- A squeegee's blades should bend over by 6 mm of height and no further; then this wheel takes the rest of the load on the floor.
- Its axle lies 31 mm above the free edge of the blades.
- It runs on a plain 10 mm stainless pin in a fork with a 24 mm gap, whose roof is 28 mm above the axle.
- Load up to 60 N, at up to 1.2 m/s, for hours.
- The machine also turns on the spot, so the wheel is dragged sideways over tiles and joints.
- Always wet and dirty; no grease.
- Needed: 600 a year.

The axle is 31 mm above the blades' edge and the wheel must bear 6 mm higher than that edge, so its radius is 25 mm. That leaves 3 mm under the fork's roof.

It runs wet, without grease, on a plain pin, which suits acetal: it slides well on stainless steel and takes up little water. At this load a separate bush or bearing would add a part for no gain. The wheel is turned from bar.

At 23 mm wide it has 0.5 mm on each side in the fork. The whole width bears on the pin: 60 / (10 × 23) = 0.26 MPa, at 0.24 m/s in the bore, which acetal can take, the more so when wet. The bore is 10.2 mm, loose enough for some dirt.

The edges are rounded by 6 mm, so the wheel slides sideways over joints instead of catching. A flat tread of 11 mm remains.

CAD program (CadQuery, mm):

```python
"""Support wheel."""

import cadquery as cq

SUPPORT_D = 50
FORK_GAP = 24

half = FORK_GAP / 2 - 0.5
result = (
    cq.Workplane("XY")
    .circle(SUPPORT_D / 2)
    .circle(5.1)
    .extrude(half, both=True)
    .edges(cq.selectors.RadiusNthSelector(-1))
    .fillet(6)
)
```
